On top of a truck's cross beam, near each end, stands a support for a square bar that can be set to two heights. One of the bars carries a warning lamp of 0.4 kg.

- The bar is 30 mm square, its corners rounded to 4 mm, and 240 mm long, with M6 threads 80 and 120 mm below its top.
- Its top must stand 285 or 325 mm above the beam, held by one screw from the load side.
- The beam is a steel box section with a flat top 84 mm wide. The support's middle lies 7 mm off the beam's centre line.
- Somebody may grab the lamp, 370 mm above the beam, and pull with 200 N.
- Indoor use, with vibration from driving.

Quantity: 24 a year.

A square tube guides the bar and stops it turning, so one screw is enough. I use 40 x 40 x 4 mm hollow section in S355. Its 32 mm bore leaves 2 mm for the bar, and the screw draws the bar against one wall, which stops it rattling.

Both heights give the same place for the screw: 285 − 80 = 325 − 120 = 205 mm above the beam. So one 6.6 mm hole does, in one wall only. The tube is 235 mm high, which leaves 30 mm above the hole and holds at least 150 mm of the bar.

A pull of 200 N at 370 mm gives 74 Nm at the foot, about 13 MPa. The tube is sawn square and welded to the beam's flat top.

The part in build123d (millimetres):

```python
"""Post. z = 0 is its mid-height, 117.5 above the beam's top; +x is the load side."""

import math
from build123d import *

X = Vector(1, 0, 0)
CLEAR = {3: 3.4, 4: 4.5, 5: 5.5, 6: 6.6, 8: 9, 10: 11, 12: 13.5, 16: 17.5, 20: 22}  # ISO 273
POST = (40, 4)
POST_H = 235
POST_SCREW_Z = 205


def toward(point, normal, x_dir=None):
    """A place whose z points along the normal."""
    return Plane(origin=point, z_dir=normal, x_dir=x_dir).location


def rounded(corners):
    """The face inside corners (x, y) or (x, y, radius)."""
    points, legs = [Vector(c[0], c[1]) for c in corners], []
    for k, corner in enumerate(corners):
        here = points[k]
        if len(corner) < 3:
            legs.append([here])
            continue
        back, on = (points[k - 1] - here).normalized(), (points[(k + 1) % len(points)] - here).normalized()
        half = math.acos(back.dot(on)) / 2
        cut = corner[2] / math.tan(half)
        legs.append([here + back * cut, here + (back + on).normalized() * (corner[2] / math.sin(half) - corner[2]), here + on * cut])
    edges = []
    for leg, following in zip(legs, legs[1:] + legs[:1]):
        if len(leg) == 3:
            edges.append(Edge.make_three_point_arc(*leg))
        if (following[0] - leg[-1]).length > 1e-6:
            edges.append(Edge.make_line(leg[-1], following[0]))
    face = Face(Wire(edges))
    return face if face.normal_at().Z > 0 else -face


def rod(d, start, way, length, mode=Mode.ADD):
    with Locations(toward(start, way)):
        Cylinder(d / 2, length, align=(Align.CENTER, Align.CENTER, Align.MIN), mode=mode)


def drilled(d, depth, way, *mouths):
    for mouth in mouths:
        rod(d, mouth, way, depth, Mode.SUBTRACT)


def tube(w, h, t, r, length):
    """A hollow section about z = 0."""
    section = rounded([(x * w / 2, y * h / 2, r) for x, y in ((-1, -1), (1, -1), (1, 1), (-1, 1))])
    hollow = rounded([(x * (w / 2 - t), y * (h / 2 - t), r - t) for x, y in ((-1, -1), (1, -1), (1, 1), (-1, 1))])
    extrude(Face(section.outer_wire(), [hollow.outer_wire()]), amount=length / 2, both=True)


with BuildPart() as body:
    tube(POST[0], *POST, 2 * POST[1], POST_H)
    drilled(CLEAR[6], POST[1], -X, (POST[0] / 2, 0, POST_SCREW_Z - POST_H / 2))

result = body.part
```
